We need the lid for the box at the back of a floor-standing robot's base, 1,500 a year. Measure x rearward from the robot's vertical axis and y to the robot's left.

The box ends at x 350 and y ±165. Its flat top has a thin gasket and M5 threads at x 343 (y ±150 and ±50), x 240 (y ±50) and x 212 (y ±150). The hatch in it spans x 253 to 335, y ±142. Two circuit boards hang from the lid on M3 spacers with 4.2 mm shanks, at x 262 and 326, y ±8 and ±128. Fingers press six buttons on one board, at x 276 and 296, y 32, 52 and 72, through a rubber pad whose collars need 15 mm bores.

At lid height a stop pin circles the axis out to 225 mm radius. On the box's back, screw heads reach x 365 and the two cable sockets x 379. Expect coolant drips and a fitter's foot, 1 kN.

The foot sets the thickness. 1 kN in the middle of the 82 mm hatch gives 20.5 Nm. Where three button holes leave 37 mm of an 82 mm strip, 6.35 mm plate sees about 80 MPa, well within 5052-H32. Aluminium also does not rust where boots wear the paint off.

The lid is flat, so it is laser-cut, with the eight spacer holes drilled in a jig because the spacers are pressed into them. The screw holes are 5.5 mm and the button holes 15 mm.

In its middle the front edge follows an arc of 233 mm radius, which leaves the stop pin 8 mm. The back edge runs out to x 368, 18 mm past the box, so drips fall clear of the screw heads below. They still land on the two sockets, which stand out 11 mm further and must keep their plugs or caps on. The outer corners are rounded to 14 mm at the back and 6 mm in front.

CAD program (CadQuery, mm):

```python
"""Base cover.

The origin is on the robot's vertical axis, at the lid's underside. x runs forward, so the brief's x are negative here; y runs to the robot's left and z up.
"""

import cadquery as cq

CLEAR = {3: 3.4, 4: 4.5, 5: 5.5, 6: 6.6, 8: 9, 10: 11, 12: 13.5, 16: 18.5}
BOX_HALF = 165
BOX_FRONT_R = 233
HATCH_X = -294
BASE_COVER_SHEET, BASE_COVER_FRONT, BASE_COVER_BACK = 6.35, -196, -368
BASE_COVER_SCREWS = [(x, s * y) for x, y in ((-343, 150), (-343, 50), (-212, 150), (-240, 50)) for s in (1, -1)]
BOARD_HOLES = [(u, v) for u in (-32, 32) for v in (-60, 60)]
BRAKE_BOARD_AT, MEASURING_BOARD_AT = (HATCH_X, 68), (HATCH_X, -68)
PAD_AT = (-286, 52)
BUTTON_HOLE = 15
BUTTONS = [(u, v) for u in (-10, 10) for v in (-20, 0, 20)]


def shifted(points, at):
    return [(at[0] + u, at[1] + v) for u, v in points]


STANDOFFS = shifted(BOARD_HOLES, BRAKE_BOARD_AT) + shifted(BOARD_HOLES, MEASURING_BOARD_AT)

result = (
    cq.Workplane("XY", origin=(BASE_COVER_BACK, 0, 0))
    .box(BASE_COVER_FRONT - BASE_COVER_BACK, 2 * BOX_HALF, BASE_COVER_SHEET, centered=(False, True, False))
    .edges("|Z and <X").fillet(14)
    .edges("|Z and >X").fillet(6)
    .copyWorkplane(cq.Workplane("XY"))
    .circle(BOX_FRONT_R).cutBlind(BASE_COVER_SHEET)
    .pushPoints(BASE_COVER_SCREWS).circle(CLEAR[5] / 2).cutBlind(BASE_COVER_SHEET)
    .pushPoints(shifted(BUTTONS, PAD_AT)).circle(BUTTON_HOLE / 2).cutBlind(BASE_COVER_SHEET)
    .pushPoints(STANDOFFS).circle(4.2 / 2).cutBlind(BASE_COVER_SHEET)
)
```
